This is the right wall of a light-tight imaging chamber, 300 a year, and it carries one rail of a lamp drawer, a white lamp, the door catch's bracket and the socket for the drawer's cord. With y back from the doorway's face and z up from the bench, it closes a bent sheet whose outline runs from y = 6 to 373 and z = 20 to 590, with 2.4 mm outside bends at all corners but the lower front, and a sealant bead inside the back ends at y = 368.8. The rail has M4 screws at z = 77, y = 82 and 314, and bears 40 N acting 185 mm in front of the first when the drawer is out; the lamp's M3 posts are at z = 280, y = 99 and 285; and the M16 socket, with a 19 mm flange, must let its cord hang behind the shut drawer, whose top is at z = 115 and back at y = 354.

The wall has to hold fittings without letting light through. It is a flat, laser-cut sheet of 1.2 mm DC01 steel, powder coated matt black so that stray light dies on it.

Three corners are rounded to 2.4 mm to follow the bends of the sheet it closes. The lower front one is square, because there is no bend there.

With the drawer out, the front rail screw takes 40 x (185 + 232) / 232 = 72 N. On a 5.4 mm hole in 1.2 mm sheet that is 11 MPa of bearing pressure, so the thin sheet is enough. It is too thin for threads, though. The rail holes are 5.4 mm and the lamp holes 4.2 mm, for pressed-in M4 and M3 fasteners, which also fill the holes.

The socket's hole is 16.3 mm wide, at y = 359 and z = 200. Its flange then stops 0.3 mm short of the sealant, the cord drops behind the drawer, and the contacts sit 85 mm above the surface where liquids are handled.

The model, in CadQuery:

```python
"""Socket side. The right wall, which takes the socket for the drawer's cord."""

import cadquery as cq

T, PLATE = 1.2, 3  # the two sheet thicknesses; each is bent at an inside radius of one thickness
M3_CLINCH = 4.2
M4_CLINCH = 5.4
FOOT_H = 12
BASE_T = 8
DECK = FOOT_H + BASE_T
DRAWER_X = 150
DRAWER_L = 324
HOME = 30
SLIDE_T = 13.3
SLIDE_L = 300
SLIDE_Z = 77
SLIDE_HOLES = (28, 260)
SLIDE_Y = DRAWER_L - SLIDE_L
DARK_X, DARK_FRONT, DARK_BACK, ROOF = DRAWER_X + SLIDE_T, 2 * PLATE, 373, 590
AXIS_Y = HOME + DRAWER_L / 2
LED_Z = 280
LED_PITCH = 186
LED_SCREWS = [(AXIS_Y + s * LED_PITCH / 2, LED_Z) for s in (-1, 1)]
RAIL_SCREWS = [(HOME + SLIDE_Y + y, SLIDE_Z) for y in SLIDE_HOLES]
CORD_SOCKET = (DARK_X, 359, 200)
CORD_SOCKET_D = 16


def make_darkroom_side():
    return (
        cq.Workplane("YZ")
        .moveTo(DARK_FRONT, DECK)
        .rect(DARK_BACK - DARK_FRONT, ROOF - DECK, centered=False)
        .extrude(T)
        .edges("|X and (>Y or >Z)")
        .fillet(2 * T)
        .pushPoints(RAIL_SCREWS)
        .circle(M4_CLINCH / 2)
        .cutBlind(T)
        .pushPoints(LED_SCREWS)
        .circle(M3_CLINCH / 2)
        .cutBlind(T)
    )


result = (
    make_darkroom_side()
    .pushPoints([CORD_SOCKET[1:]])
    .circle((CORD_SOCKET_D + 0.3) / 2)
    .cutBlind(T)
)
```
